This lid closes the round service opening at the shoulder end of a robot's upper arm and keeps fingers and dust away from the cables inside.

Datum: the shoulder axis and the ledge that the lid lies on. The casting has a round recess of 150.6 mm with that ledge as its floor; inside the ledge the opening is 124 across. Three M4 threads lie at radius 67.5: one opposite the arm's direction, two 32° either side of it. The arm's painted skin stands about 8 mm above the ledge at the sides of the recess and 14 toward the arm. The shape should carry on smoothly across the lid, to a crown 20 mm above the ledge on the axis.

It carries no load beyond knocks and leaning hands, and comes off for service. It is painted to match. Make 1,200 a year.

A curved lid that continues a sculpted skin suits moulding: ABS takes knocks and paint, and 1,200 a year carry a simple two-plate mould.

The rim is 150 mm across, which leaves 0.3 mm all round in the recess. The top follows the arm's skin. The wall is 2.5 mm under the crown and a little over 2 at the rim, and the inside corner between them is rounded with 1.25 mm.

Each screw sits at the bottom of an 8.5 mm well, on a 2.5 mm floor that rests on the ledge. The heads stay below the surface, and the clamping force goes straight into the casting. Rim, wells and holes are drafted along the one pull direction, so the mould needs no slides.

The gap is too small for a gate mark. The rim therefore has a flat 0.5 mm deep on one side, and the gate's vestige stays inside the round outline.

CAD program (FreeCAD, mm):

```python
"""Shoulder cover.

The origin is on the shoulder axis, 148 mm below the ledge; y points out of the recess and z along the arm.
"""

import math
import FreeCAD as App
import Part
from FreeCAD import Vector


def polar(radius, angle):
    return radius * math.cos(math.radians(angle)), radius * math.sin(math.radians(angle))


UPPER_ARM = 270
SKIN = 2.5
DRAFT = math.tan(math.radians(1.5))
GATE_FLAT = 0.5  # depth of the flat that keeps a gate's vestige off the wall of a close recess
CLEAR = 4.5
WELL = 8.5  # screw wells in covers
ARM = [  # z, half width, top, lean, rise of the crown, corner down and across
    (0, 81, 168, 3, 11, 9, 8),
    (40, 79, 166, 5, 10, 11, 10),
    (80, 73, 162, 10, 7, 15, 14),
    (140, 64, 155, 11, 4, 18, 16),
    (200, 61, 150, 8, 3, 19, 15),
    (240, 64, 150, 9, 4, 32, 18),
    (UPPER_ARM, 66, 150, 9, 5, 42, 20),
]
ARM_BASE = 55
SHOULDER_COVER = 75
SHOULDER_LEDGE = 148
SHOULDER_SCREWS = [-90, 58, 122]  # angles on a circle of radius 67.5


def cone(r1, r2, start, end, point=(0, 0), turn=0):
    """A cone along y between two levels, round a point (x, z); its seam is turned from x toward z."""
    shape = Part.makeCone(r1, r2, end - start)
    turned = App.Rotation(Vector(0, 1, 0), -turn) * App.Rotation(Vector(1, 0, 0), -90)
    shape.Placement = App.Placement(Vector(point[0], start, point[1]), turned)
    return shape


def blend(rows, count):
    """Rows at even steps on smooth curves through the given ones; they leave both ends square."""
    steps = [math.hypot(b[0] - a[0], max(abs(v - u) for u, v in zip(a[1:3], b[1:3]))) for a, b in zip(rows, rows[1:])]
    rates = [[(v - u) / h for u, v in zip(a, b)] for a, b, h in zip(rows, rows[1:], steps)]
    first, last = ([r[0]] + [0] * (len(r) - 1) for r in (rates[0], rates[-1]))
    slopes = [first, *([2 * p * q / (p + q) if p * q > 0 else 0 for p, q in zip(a, b)] for a, b in zip(rates, rates[1:])), last]
    out = []
    for i in range(count):
        s, k = i * sum(steps) / (count - 1), 0
        while k < len(steps) - 1 and s > steps[k]:
            s, k = s - steps[k], k + 1
        t, h = s / steps[k], steps[k]
        weights = ((1 + 2 * t) * (1 - t) ** 2, t * t * (3 - 2 * t), t * (1 - t) ** 2 * h, t * t * (t - 1) * h)
        out.append([sum(w * v for w, v in zip(weights, column)) for column in zip(rows[k], rows[k + 1], slopes[k], slopes[k + 1])])
    return out


def bezier(*poles):
    curve = Part.BezierCurve()
    curve.setPoles(list(poles))
    return curve.toShape()


def arch(way, z, half, top, lean, rise, down, across):
    """Half a section: a leaning wall, a round corner and a crown."""
    foot = Vector(way * half, ARM_BASE, z)
    knee = Vector(way * (half - lean), top - rise, z)
    apex = Vector(0, top, z)
    brow = Vector(way * (half - lean - across) / 2, top, z)
    a = knee + (foot - knee).normalize() * down
    b = knee + (brow - knee).normalize() * across
    return [bezier(foot, a), bezier(a, knee, b), bezier(b, brow, apex)]


def vault(rows):
    """A solid through arched sections that stand on a flat base."""
    wires = []
    for z, half, *sizes in rows:
        left, right = (arch(way, z, half, *sizes) for way in (1, -1))
        base = Part.makeLine(Vector(-half, ARM_BASE, z), Vector(half, ARM_BASE, z))
        wires.append(Part.Wire([*left, *right[::-1], base]))
    return Part.makeLoft(wires, True, False, False, 8)


def arm_skin(wall):
    """The upper arm's sculpted shape, or what lies a wall inside it: a waisted middle and the round shoulder end."""
    rows = [(z, half - wall, top - wall, lean, rise, down - wall / 2, across - wall / 2) for z, half, top, lean, rise, down, across in ARM]
    z, half, top, *sizes = rows[0]
    edges = arch(1, z, half, top, *sizes)
    edges.append(Part.makeLine(Vector(0, top, z), Vector(0, ARM_BASE, z)))
    edges.append(Part.makeLine(Vector(0, ARM_BASE, z), Vector(half, ARM_BASE, z)))
    end = Part.Face(Part.Wire(edges)).revolve(Vector(0, 0, z), Vector(0, 1, 0), 180)
    return vault(blend(rows, 19)).fuse(end)


def gate_flat(shape, reach, parting):
    """Takes a drafted flat off the +x side of a moulding."""
    corner = Vector(reach - GATE_FLAT, parting, 0)
    waste = Part.makeBox(10, 80, 160, corner - Vector(0, 40, 80))
    return shape.cut(waste.rotated(corner, Vector(0, 0, 1), math.degrees(math.atan(DRAFT / 2))))


def screw_wells(outside, hollow, seat, top):
    """Sinks a well for each screw into the outside and stands its boss in the hollow."""
    floor, spread = seat + SKIN, (top - seat) * DRAFT / 2
    for angle in SHOULDER_SCREWS:
        point = polar(67.5, angle)
        outside = outside.cut(cone(WELL / 2, WELL / 2 + spread, floor, top, point, angle))
        outside = outside.cut(cone(CLEAR / 2, CLEAR / 2 + DRAFT * (floor + 1 - seat), seat, floor + 1, point, angle))
        hollow = hollow.cut(cone(WELL / 2 + 1.8, WELL / 2 + 1.8 + spread, seat, top, point, angle))
    return outside, hollow


def arm_lid(radius, ledge):
    outside = arm_skin(0).common(cone(radius, radius - 0.4, ledge, ledge + 25))
    rim = cone(radius - 2.2, radius - 2.7, ledge - 1, ledge + 25, turn=-90)
    hollow = arm_skin(SKIN).common(rim)
    # the edges where the crown meets the rim
    edges = [e for e in hollow.Edges if all(v.Y > ledge and math.hypot(v.X, v.Z) > radius - 3 for v in e.Vertexes)]
    hollow = hollow.makeFillet(SKIN / 2, edges)
    return screw_wells(gate_flat(outside, radius, ledge), hollow, ledge, ledge + 25)


outside, hollow = arm_lid(SHOULDER_COVER, SHOULDER_LEDGE)
result = outside.cut(hollow).removeSplitter()
Part.show(result)
```
